A cuvette 12.5 mm square drops into a pocket from above and has to be held against the far wall with 1.5 to 3 N, without catching on the way in. Design the spring that does it.

Heights are from the pocket's floor, depths from a flat seat on the outside of the pocket's near wall. Two M2 screws with 4 mm heads hold the spring on this seat, 14 and 8.5 mm below the floor. The seated cuvette's near face is 3.2 mm inward of the seat; the pocket's own face is 3.0 mm inward. A window 8 mm wide opens the wall from 1 mm below the floor to 18 mm above. The bay behind it is also 8 mm wide, and starts 19 mm below the floor. Expect spilled buffer and ethanol, and up to 350,000 insertions. Yearly need: 1,000.

The spring must start below the pocket, reach through the window and hide its tip from the cuvette's foot. A strip of 301 spring steel, 6 × 0.4 mm, does this with two bends. It is laser-cut flat, then formed at 1.6 mm inside radius, four thicknesses.

From the seat it rises 24° inward to a knee about 10 mm above the floor, then turns back at 22°. The tip ends 1.3 mm behind the pocket's face, so the cuvette meets a ramp and not an edge.

Free, the knee stands 3.73 mm inward; the cuvette pushes it back 0.53 mm. Over 16.6 mm from the screw head the rate is 3 × 190,000 × 0.032 / 16.6³ = 4.0 N/mm, which gives 2.1 N.

The weakest section is through the upper 2.2 mm screw hole: 2.1 × 18.6 / 0.101 = 390 MPa, well below what hard 301 bears in repeated bending.

CAD program (FreeCAD, mm):

```python
"""Leaf spring. x runs up from 17 mm below the pocket's floor, z inward; the face z = 0.4 lies on the seat, the screw heads on z = 0.
Its knee presses the cuvette on the far wall, its tip leads it in"""

import math

import FreeCAD as App
import Part
from FreeCAD import Vector

SPRING_W = 6
SPRING_T = 0.4
# Lower end and screws: heights from a level 29 mm below the pocket's floor
SPRING_Z = 12
SPRING_SCREWS = (15, 20.5)
SPRING_LEGS, SPRING_BENDS, SPRING_R = (18, 8.4, 5), (24, -46), 1.6  # the cuvette bends it back 0.53, by 2.1 N


def direction(angle):
    """Unit vector in the xz plane, at an angle from x towards z"""
    return Vector(math.cos(math.radians(angle)), 0, math.sin(math.radians(angle)))


def side(offset):
    """Edges of one side of the strip, from root to tip, at an offset from its middle line"""
    root = Vector(0, -SPRING_W / 2, SPRING_T / 2)
    middle = root + Vector(SPRING_LEGS[0], 0, 0)
    shift = Vector(0, 0, offset)
    edges = [Part.LineSegment(root + shift, middle + shift).toShape()]
    heading = 0
    for angle, length in zip(SPRING_BENDS, SPRING_LEGS[1:]):
        radius = math.copysign(SPRING_R + SPRING_T / 2, angle)
        centre = middle + direction(heading + 90) * radius
        start, mid, end = [
            centre + direction(heading + angle * t + 90) * (offset - radius) for t in (0, 0.5, 1)
        ]
        heading += angle
        leg = direction(heading) * length
        edges.append(Part.Arc(start, mid, end).toShape())
        edges.append(Part.LineSegment(end, end + leg).toShape())
        middle = centre - direction(heading + 90) * radius + leg
    return edges


lower = side(-SPRING_T / 2)
upper = side(SPRING_T / 2)
root_end = Part.LineSegment(upper[0].Vertexes[0].Point, lower[0].Vertexes[0].Point).toShape()
tip_end = Part.LineSegment(lower[-1].Vertexes[-1].Point, upper[-1].Vertexes[-1].Point).toShape()
profile = Part.Wire(lower + [tip_end] + upper[::-1] + [root_end])
spring = Part.Face(profile).extrude(Vector(0, SPRING_W, 0))

for z in SPRING_SCREWS:
    spring = spring.cut(Part.makeCylinder(1.1, SPRING_T + 2, Vector(z - SPRING_Z, 0, -1)))

result = spring
Part.show(result)
```
